- Dry hull of an underwater drone, closed by a cap at each end. Outside pressure 3 MPa, in sea water.
- Datum: either end face. The caps' flanges, 80 mm across, bear on the ends 290 mm apart.
- Each cap enters 20 mm: first a band of 77.1 mm diameter for 6 mm, then a spigot of 75.9 mm.
- Two O-rings of 2.5 mm cord lie in grooves with a 72 mm floor, at 9 to 12.3 and 14 to 17.3 mm.
- Four M2.5 radial threads in each cap, 4 mm from the end face, at 22.5, 157.5, 247.5 and 292.5°.
- Discs of 74.4 mm diameter must slide through. Rings of 80.4 mm bore go over the outside.
- O-rings must not be cut during assembly.
- Five a year.

Between the sliding discs and the outer rings there is room for an 80 mm tube with a 75 mm bore. With that 2.5 mm wall, hoop stress is 3 × 40 / 2.5 = 48 MPa, and even an endless round tube would buckle only at about 5.2 MPa. 6061-T6 drawn tube is light and strong enough, and only its ends need boring.

The O-ring seats are 76 mm, which squeezes the cord from 2.5 to 2 mm. The wall there is 2 mm and sees 60 MPa.

The screw holes are the danger to the seals. So the first 6 mm of each mouth opens to 77.2 mm, just wider than a fitted O-ring at 77 mm, and a 15° cone then leads it into its seat. The holes lie outside both seals, with water on either side of the thin wall. Hard anodising covers everything, bores included.

The model, in OpenSCAD:

```openscad
// Pressure tube.

$fn = 192;

tube_r = 40;
tube_wall = 2.5;
tube_l = 290;
seat_r = 38;  // seats 76 H8/d8, room for the anodising
relief_r = 38.6;  // wider than the fitted O-rings, which pass the screw holes without touching them
relief_l = 6;
tube_screw_x = 4;
tube_screw_angles = [22.5, 157.5, 247.5, 292.5];  // uneven, so that the caps go in one way only
screw_hole_d = 2.7;
screw_hole_depth = 2.5;
lift = 0.2;

// Points are [x, r].
tube_outside = [
    [0, tube_r - 0.3],
    [0.3, tube_r],
    [tube_l - 0.3, tube_r],
    [tube_l, tube_r - 0.3]
];
tube_mouth = [
    [0, relief_r + 0.3],
    [0.8, relief_r],
    [relief_l, relief_r],
    [relief_l + 2.2, seat_r],  // 15 degree lead-in
    [21, seat_r],
    [23, tube_r - tube_wall]
];
tube_inside = concat(
    [for (p = tube_mouth) [tube_l - p[0], p[1]]],
    [for (i = [len(tube_mouth) - 1 : -1 : 0]) tube_mouth[i]]
);

// A turned piece along x, from its half section.
module turned(points) {
    rotate([0, 90, 0])
        rotate_extrude()
            polygon([for (p = points) [p[1], p[0]]]);
}

// A hole that enters the tube from outside, towards its axis.
module screw_hole(x, angle) {
    translate([x, 0, 0])
        rotate([angle - 90, 0, 0])
            translate([0, 0, tube_r - screw_hole_depth])
                cylinder(d = screw_hole_d, h = screw_hole_depth + lift);
}

difference() {
    turned(concat(tube_outside, tube_inside));
    for (a = tube_screw_angles) {
        screw_hole(tube_screw_x, a);
        screw_hole(tube_l - tube_screw_x, 180 - a);
    }
}
```
